I want one small post to do three jobs beside a robot's tilting camera head.

Datum: the floor of the gear room in the aluminium cheek. A 4 mm H7 hole runs down from it through 7 mm of metal into the head's slot.

1. Above the floor, carry a gear with a 5 mm bore, 4.2 mm wide, with about 0.5 mm of end float. It pushes sideways with 75 N at 2.4 mm.
2. At 13 mm, hold a 1 mm circuit board with an M2 × 5 screw, put in from above.
3. Below, stop the head. Its side face is 7.5 mm under the floor and has a groove 2 mm deep, whose ends strike the post with 19 N.

Neighbouring gear hubs leave a radius of 8 mm above the gear. It is put in from above. 300 a year.

The three jobs lie along one axis, so a stepped pin turned from stainless 303 covers them, with seat and journal cut in one chucking.

The lowest step is 4.023 mm across, the middle of s6, and 9 mm long. Seven millimetres grip the cheek; the last 1.5 mm stand in the head's groove, 0.5 mm off its floor.

Next comes a 4.94 mm journal, 4.7 mm long. Its lower shoulder stops the post on the floor as it is pressed in. A 7 mm step above it keeps the gear on, with the 0.5 mm of float. That step is 8.3 mm long, ends at 13 mm, and has an M2 thread 4.5 mm deep for the board's screw.

The gear's push bends the post most at the floor: 75 N × 2.4 mm / 6.4 mm³ = 28 MPa, which is little for this steel.

CAD program (FreeCAD, mm):

```python
"""Gear post. z = 0 is its lower end, 9 mm under the floor of the gear room."""

import FreeCAD as App
import Part
from FreeCAD import Vector

Z = Vector(0, 0, 1)
PITCH = {1.6: 0.35, 2: 0.4, 2.5: 0.45, 3: 0.5, 4: 0.7, 8: 0.5, 10: 0.75}
RUN_OUT = 2  # pitches of core hole under a blind thread
LEAD_IN = 0.3
PRESSED_D = 4.023  # the middle of 4 s6, for steel pins in H7 holes in aluminium
POST_STEPS = [(PRESSED_D, 9), (4.94, 4.7), (7, 8.3)]
POST_THREAD = (2, 4.5)


def length_of(steps):
    return sum(length for _, length in steps)


def stepped(steps, edge=LEAD_IN):
    """The (radius, z) outline of a stepped shaft, with its outside corners chamfered; one that stands out by 1.8 edges or less stays sharp."""
    points, z, radii = [], 0, [0, *(d / 2 for d, _ in steps), 0]
    for k, (d, length) in enumerate(steps):
        r = d / 2
        points += [(r - edge, z), (r, z + edge)] if r - radii[k] > 1.8 * edge else [(r, z)]
        z += length
        points += [(r, z - edge), (r - edge, z)] if r - radii[k + 2] > 1.8 * edge else [(r, z)]
    return points


def turned(points):
    """The section, for revolve, between an outline and the axis."""
    outline = [(0, points[0][1]), *points, (0, points[-1][1]), (0, points[0][1])]
    return Part.Face(Part.makePolygon([Vector(r, 0, z) for r, z in outline]))


def tap(shape, d, depth, at, way):
    """Cuts a blind threaded hole, with its core hole."""
    pitch = PITCH[d]
    thread = Part.makeCylinder(d / 2, depth, at, way)
    core = Part.makeCylinder((d - pitch) / 2, depth + RUN_OUT * pitch, at, way)
    return shape.cut(thread).cut(core)


part = turned(stepped(POST_STEPS)).revolve(Vector(0, 0, 0), Z, 360)

# sensor screw
part = tap(part, *POST_THREAD, Vector(0, 0, length_of(POST_STEPS)), Vector(0, 0, -1))

result = part
Part.show(result)
```
